- Closes the gearbox of a robot vacuum cleaner's side brush and carries its motor. Two per robot, 200,000 a year.
- Datum: the brush spindle's axis, on the case's rim; z up, x toward the motor.
- Case rim: shaped like a belt round circles of 12.95 mm radius at x 0 and 12.85 mm at x 13.5. Screw posts stand at x −17.5 and x 31, for 2.9 mm screws.
- Motor: above the lid at x 13.5; 24.4 mm across, bearing boss 6.4 mm and 1.2 mm high, two M2 threads at y ±8.5, 3 mm deep.
- First gear: below the lid at x 0, top face at z −0.8. It turns on a knurled pin, 2 × 20 mm, which the lid holds. The pin's lower end stands in the spindle.
- The motor's pinion drives this gear at 13.5 mm between centres.
- Motor torque: about 5 N·mm in a jam.

The first mesh runs fastest, so its centre distance matters most. Pin and motor both sit in this lid, so one moulding sets the 13.5 mm.

The loads are tiny: 5 N·mm on a 3 mm pitch radius is 1.7 N. The first gear's own pinion, also of 3 mm, passes on 3.5 times that torque, so the next mesh loads the pin with 5.8 N. A flat ABS plate of 1.8 mm does it. Its outline lies flush with the case's rim, and a bar 7 mm wide runs out over both screw posts.

The pin is pressed into a hole of 1.92 mm. A 5 mm boss under the plate lengthens the grip to 2.4 mm and ends 0.2 mm above the gear, so it also limits the gear's lift. The spindle steadies the pin's other end, so this short grip is enough.

A hole of 6.5 mm centres the motor on its bearing boss. The two 2.2 mm holes take M2 screws from inside, before the gearbox is closed. With the plate at 1.8 mm, a 4 mm screw bites 2.2 mm and doesn't reach the end of the thread.

The part in CadQuery (millimetres):

```python
"""Side gear lid. Here z counts from the underside of the case's floor; the case's rim, the brief's datum, lies at z = 14.2."""

import math
import cadquery as cq

THIN = 1.8
CLEAR = 3.3
FINE_MODULE = 0.5
PINION_T = 12
WHEEL_T = 42
FINE_STAGE = FINE_MODULE * (PINION_T + WHEEL_T) / 2
PIN_D = 2
KNURL_BITE = 0.08
SIDE_CASE_R = 13.2
SIDE_CASE_H = 14.2
SIDE_EAR = 17.5
SIDE_MOTOR_SCREW = 8.5


def polar(r, degrees):
    return r * math.cos(math.radians(degrees)), r * math.sin(math.radians(degrees))


def belted(plan, circles, grow=0):
    """The outline of a belt round two circles (x, radius)."""
    (xa, ra), (xb, rb) = [(x, r + grow) for x, r in circles]
    lean = math.degrees(math.acos((ra - rb) / (xb - xa)))
    (ax, ay), (bx, by) = polar(ra, lean), polar(rb, lean)
    return (
        plan.moveTo(xa + ax, ay)
        .threePointArc((xa - ra, 0), (xa + ax, -ay))
        .lineTo(xb + bx, -by)
        .threePointArc((xb + rb, 0), (xb + bx, by))
        .close()
    )


SIDE_EARS = (-SIDE_EAR, FINE_STAGE + SIDE_EAR)
SIDE_CASE = [(0, SIDE_CASE_R), (FINE_STAGE, SIDE_CASE_R - 0.1)]

top = SIDE_CASE_H + THIN
rim = cq.Workplane("XY", origin=(0, 0, SIDE_CASE_H))

ears = (
    rim.center(FINE_STAGE / 2, 0)
    .box(SIDE_EARS[1] - SIDE_EARS[0] + 7, 7, THIN, centered=(True, True, False))
    .edges("|Z")
    .fillet(3.4)
)
boss = cq.Workplane("XY", origin=(0, 0, SIDE_CASE_H - 0.6)).circle(5 / 2).extrude(THIN + 0.6)

lid = belted(rim, SIDE_CASE, -0.25).extrude(THIN).union(ears).union(boss)
lid = (
    lid.faces(">Z")
    .workplane(origin=(0, 0, top))
    .pushPoints([(0, 0)])
    .hole(PIN_D - KNURL_BITE)
    .pushPoints([(FINE_STAGE, 0)])
    .hole(6.5)
    .pushPoints([(FINE_STAGE, y) for y in (-SIDE_MOTOR_SCREW, SIDE_MOTOR_SCREW)])
    .hole(2.2)
    .pushPoints([(x, 0) for x in SIDE_EARS])
    .hole(CLEAR)
)

result = lid
```
